- Purpose: hinge pin and clamp for the arm joints of a gear puller, six to a tool, 120,000 a year.
- It passes, from the head: a 2.5 mm strap, a 12 mm eye, a second 2.5 mm strap. All holes are 8.4 mm. The eye's chamfered mouths leave 10.4 mm of it bearing.
- Nut: a bought M8 all-metal lock nut, 6.8 mm high, which the bolt must pass by at least 1 mm and at most 4 mm.
- The nut is set so that the joint swings stiffly by hand; there is no real preload.
- Load: 8.8 kN across the bolt, from the eye to the two straps.
- Users have ordinary spanners from 8 to 17 mm.
- Damp storage.

Without preload the bolt works as a pin in bending. The straps' centres are 14.5 mm apart, so the moment is 8,800 N × (14.5/4 − 10.4/8) mm = 20.5 N m. A thread in the joint, with a core of 6.47 mm, would see about 770 MPa and bend. A plain 8 mm shank sees about 410 MPa, and class 8.8 yields at 640.

Stock bolts this short are threaded to the head, so this one is made specially: cold headed in 23MnB4, thread rolled, hardened and tempered, zinc plated. The plain shank is 16 mm long. It reaches 1.5 mm into the far strap and stops 1 mm short of the nut, which can therefore close on the joint. A length of 26 mm passes the nut by 2.2 mm. The head is 13 mm across flats, and the R0.2 under it just clears the 8.4 mm hole.

The part in FreeCAD (millimetres):

```python
"""Bolt."""

import FreeCAD as App
import Part
from FreeCAD import Vector
from math import cos, radians, sin, tan

HEX_CHAMFER = 30
BOLT_D = 8
BOLT_TIP = 0.8
BOLT_LENGTH = 26
BOLT_ROOT_R = 0.2
BOLT_AF = 13
BOLT_HEAD = 5.3


def hexagon_section(across_flats, height, base=0):
    """Half the section through the corners of a hexagon that is chamfered at both ends."""
    flat, corner = across_flats / 2, across_flats / 2 / cos(radians(30))
    drop, top = (corner - flat) * tan(radians(HEX_CHAMFER)), base + height
    return [(flat, base), (corner, base + drop), (corner, top - drop), (flat, top), (0, top)]


def hexagon(across_flats, height):
    corner = across_flats / 2 / cos(radians(30))
    corners = [Vector(corner * cos(radians(60 * i)), corner * sin(radians(60 * i)), 0) for i in range(6)]
    prism = Part.Face(Part.makePolygon(corners + corners[:1])).extrude(Vector(0, 0, height))
    section = [Vector(x, 0, z) for x, z in [(0, 0), *hexagon_section(across_flats, height)]]
    turned = Part.Face(Part.makePolygon(section + section[:1])).revolve(Vector(0, 0, 0), Vector(0, 0, 1), 360)
    return prism.common(turned)


shank = Part.makeCylinder(BOLT_D / 2, BOLT_LENGTH, Vector(0, 0, -BOLT_LENGTH))
tip = [e for e in shank.Edges if e.BoundBox.ZMax < -BOLT_LENGTH + 0.01]
shank = shank.makeChamfer(BOLT_TIP, tip)

bolt = shank.fuse(hexagon(BOLT_AF, BOLT_HEAD))
root = [
    e
    for e in bolt.Edges
    if isinstance(e.Curve, Part.Circle)
    and abs(e.Curve.Radius - BOLT_D / 2) < 1e-4
    and abs(e.Curve.Center.z) < 1e-4
]
result = bolt.makeFillet(BOLT_ROOT_R, root)
Part.show(result)
```
